In a drone's soft plastic tail, a battery plug and an aerial socket sit side by side on a slope. Both need something firm behind the plastic. Datum: the plug's centre, x right, s down the slope, in mm.

- Plug body 15.8 x 8.2 passes through, its long side along x. It is put in from outside, after this part. Two M2 screws at (±10.75, 0) come from outside, and nobody can reach behind to hold a nut.
- The screws reach 2.8 past this part's outer face.
- Unplugging the battery pulls with 50 N.
- The aerial socket is at (−7, 14.4): 6.35 across, with a flat 2.75 from its axis toward +x. It mustn't turn when its nut is tightened to 0.5 N m.
- Beside the plug there is room out to x = ±13.75.
- Damp grass and sweat; 1,500 a year.

With no access from behind, the part itself must hold the M2 threads. I make it from 2 mm stainless 304, laser cut and then tapped. Two millimetres give five turns of an M2 thread, ample for 25 N a screw, and the screws' ends stand out 0.8 mm. The steel needs no coating against damp.

The plate is a fork. Its two prongs stand 16.2 mm apart, 0.2 mm clear of the plug's body on each side, and carry the threads. They reach x = ±13.6, which spreads the pull over the plastic.

A tongue 9.8 mm wide runs down to the aerial socket. Its hole is 6.5 mm with a flat 2.85 mm from the axis, so the socket turns only slightly before it locks. At 0.5 N m, with the play taken up, the flat's corner is about 1.2 mm off centre and presses with some 400 N. Steel takes that; the soft tail wouldn't.

CAD program (build123d, mm):

```python
"""Backing plate. A fork round the battery plug, with a tongue to the SMA socket."""

import math
from build123d import *

SMA_X = -7
SMA_S = 14.4
XT60_SCREW = 10.75
SMA_HOLE = 6.5
SMA_HOLE_FLAT = 2.85
BACKING_T = 2
BACKING_FORK, BACKING_SIDE = [(8.1, 4.3, 0.5), (8.1, -3, 0.8)], [(13.6, -3), (13.6, 3), (11.9, 9), (11.9, 19.3, 4.8)]  # x, and down the slope


def shape(points, radius=0.0, on=Plane.XY):
    """A face through corners (a, b) or (a, b, radius), rounded by radius where they name none."""
    corners, turns = [Vector(*p[:2]) for p in points], []
    for k, (p, here) in enumerate(zip(points, corners)):
        r = p[2] if len(p) > 2 else radius
        back, ahead = (corners[k - 1] - here).normalized(), (corners[(k + 1) % len(corners)] - here).normalized()
        half = math.acos(max(-1, min(1, back.dot(ahead)))) / 2
        if r and half < math.radians(89.5):
            run = r / math.tan(half)
            turns.append((here + back * run, here + (back + ahead).normalized() * (r / math.sin(half) - r), here + ahead * run))
        else:
            turns.append((here,))
    edges = []
    for turn, following in zip(turns, turns[1:] + turns[:1]):
        if len(turn) == 3:
            edges.append(Edge.make_three_point_arc(*turn))
        edges.append(Edge.make_line(turn[-1], following[0]))
    face = Face(Wire(edges))
    return on.location * (face if face.normal_at().Z > 0 else -face)


def flatted(d, flat):
    """A circle with a flat at x = flat."""
    y = math.sqrt(d * d / 4 - flat * flat)
    return Face(Wire([Edge.make_three_point_arc((flat, y), (-d / 2, 0), (flat, -y)), Edge.make_line((flat, -y), (flat, y))]))


def pair(x, y):
    return [(-x, y), (x, y)]


(x, root), (_, end, r) = BACKING_SIDE[2:]
tongue = [(2 * SMA_X + x, root), (2 * SMA_X + x, end, r)]
with BuildPart() as plate:
    with BuildSketch():
        add(shape(BACKING_FORK + BACKING_SIDE[:3] + tongue + [(-p[0], *p[1:]) for p in (BACKING_FORK + BACKING_SIDE)[::-1]], 1))
        add(Pos(SMA_X, SMA_S) * flatted(SMA_HOLE, SMA_HOLE_FLAT), mode=Mode.SUBTRACT)
        with Locations(pair(XT60_SCREW, 0)):
            Circle(1, mode=Mode.SUBTRACT)  # tapped M2
    extrude(amount=BACKING_T)

result = plate.part
```
